Design the foot of a stacking rack, 40,000 a year. Take the floor as datum, with everything on one vertical axis. A 70 mm tube with a 64 mm bore is welded on top of the foot, its lower end 52 mm above the floor. A loose post, 60 mm outside and 55 mm inside, stands in that tube and rests on the foot.

In a stack the foot lands on an identical post of the rack below. It must find that post from 25 mm off centre and end within about 1 mm of it. When empties are piled, the 70 mm tube of the base below goes up into the foot instead.

On the floor it carries 15.2 kN, of which 11.4 kN comes down the post. It stands on concrete, in rain, and the tube above must not hold water. Stay within 100 mm of the axis.

One shape has to seat a post on top, catch another from below and stand on concrete. A bell does all three. I draw it from 4 mm S235 strip, then trim and pierce it; 40,000 a year pays for the tools.

The flat crown is 62 mm across, so a 60 mm post has 1 mm a side before the curve begins. About 5 mm up inside the rounded mouth, the wall is 65 mm from the axis, which takes in a post up to 35 mm off centre. The domed wall steers it inward.

For the draw, the inside bends are 8 mm, two thicknesses, and the 52 mm depth is well under half the 170 mm diameter. The flat of the rim is about 10 mm wide and presses on the concrete with 15,200 / 4,970 = 3.1 MPa. A 20 mm hole in the crown drains rain, and zinc when the welded base is galvanized. It is smaller than the post's bore, so the post keeps its whole seat. Rain outside the post has to seep under that seat, so drainage there is to be tested.

The model, in CadQuery:

```python
"""Foot."""

from math import sqrt
import cadquery as cq

POST_D = 60
FOOT_D, FOOT_H, FOOT_T = 170, 52, 4
DOME_R = 70  # outside
FOOT_BEND = 8  # inside radius at crown and rim
CROWN_D = POST_D + 2  # the flat that lands on a post: the dome centres the post on it
FOOT_DRAIN = 20  # lets zinc and rain out of the socket
DOME_DROP = sqrt((DOME_R - FOOT_BEND - FOOT_T) ** 2 - (CROWN_D / 2) ** 2) - (FOOT_H - FOOT_BEND - FOOT_T)  # the dome's centre below the floor
SKIRT_R = sqrt((DOME_R + FOOT_BEND) ** 2 - (FOOT_T + FOOT_BEND + DOME_DROP) ** 2)  # where the rim's flat begins


def foot_form(inset):
    """Ends of the three arcs of the foot's half section, from crown to rim, `inset` below its upper face."""
    dome = DOME_R - inset
    crown = dome / (DOME_R - FOOT_BEND - FOOT_T)
    skirt = dome / (DOME_R + FOOT_BEND)
    return [
        (CROWN_D / 2, FOOT_H - inset),
        (CROWN_D / 2 * crown, (FOOT_H - FOOT_BEND - FOOT_T + DOME_DROP) * crown - DOME_DROP),
        (SKIRT_R * skirt, (FOOT_T + FOOT_BEND + DOME_DROP) * skirt - DOME_DROP),
        (SKIRT_R, FOOT_T - inset),
    ]


upper, lower = foot_form(0), foot_form(FOOT_T)

foot = (
    cq.Workplane("XZ")
    .moveTo(FOOT_DRAIN / 2, FOOT_H)
    .lineTo(*upper[0])
    .tangentArcPoint(upper[1], relative=False)
    .tangentArcPoint(upper[2], relative=False)
    .tangentArcPoint(upper[3], relative=False)
    .lineTo(FOOT_D / 2, FOOT_T)
    .lineTo(FOOT_D / 2, 0)
    .lineTo(*lower[3])
    .tangentArcPoint(lower[2], relative=False)
    .tangentArcPoint(lower[1], relative=False)
    .tangentArcPoint(lower[0], relative=False)
    .lineTo(FOOT_DRAIN / 2, FOOT_H - FOOT_T)
    .close()
    .revolve(360, (0, 0, 0), (0, 1, 0))
)

result = foot
```
